This ring turns with a robot's arm and forms the inner half of its crossed roller bearing: 36 rollers, 6 x 5.8 mm, on an 85 mm pitch circle 14.5 mm above the housing's back face, alternately at 45° either way and loaded to 1.4 kN each. At 28 mm an iron gear ring is bolted on, with a 67.99 mm spigot that reaches down to 24 mm, sealed by a 68 x 1.2 O-ring and held on a 77 mm circle by sixteen M4 bolts (from 0°) with 6.2 kN in each, four M3 screws (from 33.75°) and a 3 mm dowel (78.75°). A thin sleeve 62 mm across flexes by 0.55 mm inside the ring, its flange rises to 8.3 mm below, the fixed outer ring has an 86 mm bore, and an 84 mm seal lip runs from 20.8 to 25.8 mm; 3,000 a year.

Raceway, seal track and threads all fall on this one ring. I forge it from 100Cr6, drill and tap it soft, harden it through to 60 HRC with the threads plugged, and grind it.

It runs from 9 to 28 mm, with an 84 mm outside and a 68 mm bore that clears the sleeve by 2.4 mm at its widest. The 90° groove has a relief at its apex, and almost 4 mm of wall remains behind it.

The M4 threads are 6.5 mm deep. Their drill points end at 18.8 mm, just above the groove's upper edge at 18.2 mm.

The O-ring's groove opens into the bore at the top face. Below it the spigot still bears on 2.5 mm of ground bore, enough to centre the gear ring. A 20° cone, 2 mm long, narrows the seal track's upper end to 82.5 mm. That is too little to lead the lip on by itself, and the bolt holes leave no room for a longer nose, so the lip must be slid on over a tapered fitting sleeve.

The model, in CadQuery:

```python
"""Inner ring."""

import math
import cadquery as cq

BREAK = 0.3  # edges, and the mouths of holes
LEAD = 0.5  # lead-in of pilots and seats
M3 = 3
M3_PITCH = 0.5
M4 = 4
M4_PITCH = 0.7
SCREWS = 4  # M3, set with thread locker
DOWEL_D = 3
GLAND_W = 1.6
GLAND_DEPTH = 0.9
SMALL_ORING = 68
OUTPUT_PCD, OUTPUT_BOLTS = 77, 16
OUTPUT_SCREW_ANGLE = 1.5 * 360 / OUTPUT_BOLTS
OUTPUT_DOWEL_ANGLE = 3.5 * 360 / OUTPUT_BOLTS
OUTPUT_TAP_DEPTH, OUTPUT_SCREW_DEPTH, OUTPUT_DOWEL_DEPTH = 6.5, 5.5, 4.5
OUTPUT_BOLT_HOLES = (OUTPUT_PCD, OUTPUT_BOLTS, 0)
OUTPUT_SCREW_HOLES = (OUTPUT_PCD, SCREWS, OUTPUT_SCREW_ANGLE)
OUTPUT_DOWEL_HOLE = (OUTPUT_PCD, 1, OUTPUT_DOWEL_ANGLE)
SPLINE_Z = 28
ROLLER_PCD = 85
ROLLER_Z = 14.5
ROLLER_D = 6
ROLLER_PLAY = 0.005  # the rollers' grade is chosen to turn this into a light preload
VEE = (ROLLER_D + ROLLER_PLAY) / math.sqrt(2)  # from a roller's centre to the apex of either groove
RELIEF_W, RELIEF_DEPTH = 0.8, 0.3  # grinding relief at the groove's apex
INNER_RING_D = 84
INNER_RING_BORE, INNER_RING_Z = SMALL_ORING, 9  # the circular spline's spigot enters this bore
SEAL_LEAD_ANGLE, TRACK_LEAD = 20, 2  # lead-in of the main seal's track


def turned(*corners):
    """A solid turned about z from the (diameter, height) corners of its half section."""
    outline = [(d / 2, z) for d, z in corners]
    return cq.Workplane("XZ").polyline(outline).close().revolve(360, (0, 0, 0), (0, 1, 0))


def on_circle(hole, circle, z):
    """Copies of a hole on a bolt circle in the face at z; they go down from it."""
    pcd, count, start = circle
    return (
        cq.Workplane("XY", origin=(0, 0, z))
        .polarArray(pcd / 2, start, 360, count)
        .eachpoint(lambda loc: hole.val().moved(loc), useLocalCoordinates=True)
    )


def drill_point(d):
    return d / 2 / math.tan(math.radians(70))


def blind_hole(d, depth, pitch=0):
    """A hole with its drill point; a thread is drilled three pitches deeper at its core size."""
    core, floor = d - pitch, depth + 3 * pitch
    mouth = [(d + BREAK, 0), (d, -BREAK / 2)]
    step = [(d, -depth), (core, -depth)] if pitch else []
    return turned((0, 0), *mouth, *step, (core, -floor), (0, -floor - drill_point(core)))


def vee_groove(land_d):
    """Corners of a shaft's 90 degree raceway with its relief, from below upward."""
    mouth = VEE - abs(land_d - ROLLER_PCD) / 2
    neck, floor = ROLLER_PCD - (2 * VEE - RELIEF_W), ROLLER_PCD - 2 * (VEE + RELIEF_DEPTH)
    half = [(land_d, mouth), (neck, RELIEF_W / 2), (floor, RELIEF_W / 2)]
    return [(d, ROLLER_Z - h) for d, h in half] + [(d, ROLLER_Z + h) for d, h in reversed(half)]


gland_d, gland_z = SMALL_ORING + 2 * GLAND_W, SPLINE_Z - GLAND_DEPTH
flare = 2 * TRACK_LEAD * math.tan(math.radians(SEAL_LEAD_ANGLE))

ring = turned(
    (INNER_RING_BORE, INNER_RING_Z + LEAD),
    (INNER_RING_BORE + 2 * LEAD, INNER_RING_Z),
    (INNER_RING_D - 2 * BREAK, INNER_RING_Z),
    (INNER_RING_D, INNER_RING_Z + BREAK),
    *vee_groove(INNER_RING_D),
    (INNER_RING_D, SPLINE_Z - TRACK_LEAD),
    (INNER_RING_D - flare, SPLINE_Z),
    (gland_d, SPLINE_Z),
    (gland_d, gland_z),
    (INNER_RING_BORE + 2 * BREAK, gland_z),
    (INNER_RING_BORE, gland_z - BREAK),
)

result = (
    ring
    .cut(on_circle(blind_hole(M4, OUTPUT_TAP_DEPTH, M4_PITCH), OUTPUT_BOLT_HOLES, SPLINE_Z))
    .cut(on_circle(blind_hole(M3, OUTPUT_SCREW_DEPTH, M3_PITCH), OUTPUT_SCREW_HOLES, SPLINE_Z))
    .cut(on_circle(blind_hole(DOWEL_D, OUTPUT_DOWEL_DEPTH), OUTPUT_DOWEL_HOLE, SPLINE_Z))
)
```
